- Surround and scale for the temperature knob of a food steamer.
- Datum: shaft axis, on the front panel's face.
- Shaft: 6 mm, turning clockwise through 270°, from off with the knob's pointer straight down to full heat with it pointing right.
- Two M4 screws, 14 mm to either side, pass through this part and the 1 mm panel into the thermostat. Their heads are 8 mm across and 3.1 mm high.
- A soft gasket round the shaft, 12 mm across and 1.2 mm thick, sits in a hole in the panel and must be squeezed against the thermostat.
- Knob: 40 mm in diameter, its skirt starting 6.5 mm out from the panel; its hub reaches back to 3 mm.
- The scale must be readable round the knob and survive daily wiping.
- Steam and warm splashes.
- Each steamer has one: 2,000 a year.

The part is a shallow bowl, so the knob's skirt sinks into it and hides the screws. It is moulded in PA6, which takes warm splashes and gives scale and bowl in one shot.

The floor is 2 mm thick. Screw heads on it reach 5.1 mm, which leaves 1.4 mm below the skirt, and the knob's hub clears the floor by 1 mm. The same floor closes the panel's hole and squeezes the gasket by 0.2 mm.

The bowl is 41 mm across at the bottom, 0.5 mm wider than the knob all round, and opens outward for draft. The rim is 66 mm across and 13 mm high, cored from behind to about 2 mm so that it won't sink.

Ten ticks, 30° apart, cover the 270°. They are recessed 0.4 mm, so wiping can't rub them off as it would print.

Ticks alone wouldn't show which end is off: the two end ticks are alike, and full heat could be taken for off. So a 0 stands beside the bottom tick, in the empty quarter of the scale, 4 mm high and recessed 0.4 mm like the ticks.

The model, in OpenSCAD:

```openscad
// Bezel.

$fn = 96;

bezel_d = 66;
bezel_h = 13;
dial_d = 40;
dial_range = [-180, 90];
tick_step = 30;
shaft_d = 6;
screw_pitch = 28;
wall = 2;

r = bezel_d / 2;
well = dial_d / 2 + 0.5;
h = bezel_h;
eps = 0.01;

// [radius, height] points of the section, and the radii that round its corners
points = [
    [shaft_d / 2 + 0.5, 0],
    [shaft_d / 2 + 0.5, wall],
    [well, wall],
    [well + 0.3, h - 1],
    [r - 5.8, h - 1],
    [r - 5, h],
    [r - 0.5, h],
    [r, 0],
    [r - wall, 0],
    [r - wall - 0.4, h - wall],
    [r - 4.4, h - wall],
    [r - 5.2, h - 1 - wall],
    [well + wall + 0.3, h - 1 - wall],
    [well + wall, 0],
];
radii = [0, 0, 0.8, 0.8, 0, 0, 3, 0, 0, 1, 0, 0, 0.6, 0];

function unit(v) = v / norm(v);

// corner p between its neighbours a and b, as an arc tangent to both sides
function corner(a, p, b, radius) =
    radius == 0 ? [p] :
    let (
        u = unit(a - p),
        v = unit(b - p),
        half = acos(u * v) / 2,
        centre = p + unit(u + v) * radius / sin(half),
        from = p + u * radius / tan(half) - centre,
        to = p + v * radius / tan(half) - centre,
        start = atan2(from[1], from[0]),
        sweep = (atan2(to[1], to[0]) - start + 540) % 360 - 180,
        steps = ceil(6 * sqrt(radius))
    )
    [for (i = [0 : steps])
        let (t = start + sweep * i / steps)
        centre + radius * [cos(t), sin(t)]];

module section() {
    n = len(points);
    polygon([
        for (i = [0 : n - 1])
            each corner(points[(i + n - 1) % n], points[i], points[(i + 1) % n], radii[i])
    ]);
}

module screw_holes() {
    for (x = [-screw_pitch / 2, screw_pitch / 2])
        translate([x, 0, -eps])
            cylinder(r = 2.25, h = h + 2 * eps);
}

// the ticks of the scale, long at the quarters
module ticks() {
    for (angle = [dial_range[0] : tick_step : dial_range[1]]) {
        size = angle % 90 == 0 ? [4.4, 1.6] : [3, 1];
        rotate(90 - angle)
            translate([well + 3.6, 0, h - 1 - 0.4])
                linear_extrude(0.4 + eps)
                    square(size, center = true);
    }
}

module upright_slot(length, d) {
    hull()
        for (side = [-1, 1])
            translate([0, side * (length - d) / 2])
                circle(d = d);
}

// an upright 0 beside the bottom tick marks off
module zero() {
    translate([4, -(well + 3.6), h - 1 - 0.4])
        linear_extrude(0.4 + eps)
            difference() {
                upright_slot(4, 2.8);
                upright_slot(2.4, 1.2);
            }
}

module bezel() {
    difference() {
        rotate_extrude($fn = 144) section();
        screw_holes();
        ticks();
        zero();
    }
}

bezel();
```
